Design the front half of a small drone's tilting camera housing. The owner turns it by hand from straight ahead to straight down.

Datum: the tilt axis at the centre line.

- Camera module: board 11 x 11 x 1 mm, holder 8 x 8 x 4.5 mm, lens barrel 7 mm across; 13.2 mm from the board's back to the lens front. It is glued into this half. The horizon must be level within 0.5°.
- The chin's slot is 16.2 mm wide. On the centre line the chin's surface lies 11.2 mm from the axis at its nearest, and 14 mm away straight ahead; at the slot's edges the nearest is about 10 mm.
- The slot's ends are the stops: 7.4 mm above the line of sight looking ahead, 7.15 mm behind it looking down.
- Bearings: slots 4.1 mm wide in two cheeks, whose inner faces are 8.9 mm from the centre.
- An O-ring, 4 x 1.5 mm, goes on each side to give friction.
- A rear half closes the housing on a plane through the axis.
- 100,000 a year, outdoors.

A drum about the tilt axis keeps the slot filled at every angle. Its 11.5 mm radius stands 0.3 mm proud of the chin's curve at the nearest point on the centre line, and about 1.5 mm proud at the slot's edges. Its 15.4 mm width leaves 0.4 mm on each side of the slot. It also leaves about 1.2 mm to each cheek, so the 1.5 mm O-ring is squeezed by some 0.3 mm.

A snout of 7.3 mm radius reaches 16 mm from the axis, 2 mm past the chin on the line of sight. It carries the lens seat and meets the stops. Draft narrows it to 7.1 mm there, so it reaches straight down with 0.03 mm to spare, and can tip about 1° above straight ahead.

Four ribs guide the board's side edges, 4.5 mm above and below centre. A lead-in helps the board in. With 0.01 mm of play they would keep it level by themselves, as 0.01 / 4.5 is about 0.13° of tilt, but only at nominal size.

Routed boards vary by about 0.1 mm either way in width: at 10.9 mm that play would be 0.06 mm and the tilt 0.76°, past the 0.5° allowed, and at 11.1 mm the board would jam by 0.04 mm a side. So the ribs' faces stand 5.7 mm from the centre. The widest board has 0.15 mm a side, which also takes a lens that sits 0.1 mm off the board's centre; the lens seat itself gives only 0.03 mm.

The narrowest board has 0.25 mm a side and could tilt 3.2°, so the ribs don't set the horizon. Each module is turned level by its live picture, and held so until its glue sets. Across the picture's 1920 pixels 0.5° is a rise of 17 pixels, which is easily seen.

The 4 mm lugs belong wholly to this half, so no joint runs through the bearing. Their rear halves start 7.8 mm from the centre, which lets the other half close. I mould it in ABS with 1.2 mm walls; it parts through the lugs.

The model, in CadQuery:

```python
"""Camera front. The origin lies on the tilt axis at the centre line; x runs along the axis, y is up and z looks ahead."""

import math
import cadquery as cq

WALL = 1.0
DRAFT = 0.8  # degrees, on the drum's ends, the snout and the outside of the lens seat
LEAN = math.tan(math.radians(DRAFT))
PLAY = 0.1  # between mouldings that lie against each other
BARREL_R = 11.5
BARREL_HALF = 7.7
SNOUT_R = 7.3
SNOUT_LENGTH = 16
CAMERA_WALL = 1.2
LUG_R = 2
CHEEK_X = 8.9
MODULE_LENS_R, MODULE_FRONT, MODULE_HALF, MODULE_RIB_Y = 3.5, 14.2, 5.5, 4.5  # M7 lens barrel on a square sensor board
LEAD_IN = 0.4


def cone(radius, root, tip, lean=LEAN):
    """A drafted round that has its radius at height root, and narrows toward tip."""
    height = abs(tip - root)
    return cq.Solid.makeCone(radius, radius - height * lean, height, cq.Vector(0, 0, root), cq.Vector(0, 0, tip - root))


def barrel(inset=0):
    """The front half of the drum about x."""
    ends = cq.Workplane("XY").rect(2 * (BARREL_HALF - inset), 40).extrude(15, taper=DRAFT)
    return cq.Workplane("YZ").circle(BARREL_R - inset).extrude(20, both=True).intersect(ends)


part = barrel().union(cone(SNOUT_R, 1, SNOUT_LENGTH))
part = part.edges(">Z").fillet(0.6)
part = part.cut(barrel(CAMERA_WALL)).cut(cone(SNOUT_R - CAMERA_WALL, 1, SNOUT_LENGTH - 1.8))

# Lens seat
part = part.union(cone(MODULE_LENS_R + CAMERA_WALL, MODULE_FRONT - 3.5, SNOUT_LENGTH - 1, lean=-LEAN))
part = part.cut(cq.Workplane("XY", origin=(0, 0, 5)).circle(MODULE_LENS_R + 0.03).extrude(MODULE_FRONT - 5))
part = part.cut(cone(2.8, SNOUT_LENGTH, MODULE_FRONT - 0.1, lean=0.3))
part = part.cut(cone(MODULE_LENS_R + 0.3, MODULE_FRONT - 3.5, MODULE_FRONT - 3.5 + LEAD_IN, lean=1))

# Four ribs with a lead-in guide the sensor board's side edges; their play lets the module be turned level before its glue sets
rib_x = (MODULE_HALF + 0.2 + BARREL_HALF) / 2
rib_length = BARREL_HALF - MODULE_HALF - 0.2
guide = (
    cq.Workplane("XY", origin=(rib_x, MODULE_RIB_Y, 0.2))
    .rect(rib_length - 0.6, WALL - 0.6)
    .workplane(offset=0.8)
    .rect(rib_length, WALL)
    .workplane(offset=BARREL_R - 1)
    .rect(rib_length + 0.2, WALL + 0.2)
    .loft(ruled=True)
    .intersect(barrel(CAMERA_WALL / 2))
)
part = part.union(guide.mirror("YZ", union=True).mirror("XZ", union=True))

# Groove round the lens opening
part = part.cut(cq.Workplane("XY", origin=(0, 0, SNOUT_LENGTH)).circle(4.9).circle(3.9).extrude(-0.6))

# Lugs on the tilt axis
lug = (
    cq.Workplane("YZ", origin=(BARREL_HALF - 0.5, 0, 0))
    .circle(LUG_R)
    .extrude(CHEEK_X + 1.6 - BARREL_HALF + 0.5)
    .cut(cq.Workplane("XY", origin=(0, -5, -5)).box(BARREL_HALF + PLAY, 10, 5, centered=False))
)
part = part.union(lug).union(lug.mirror("YZ"))

result = part
```
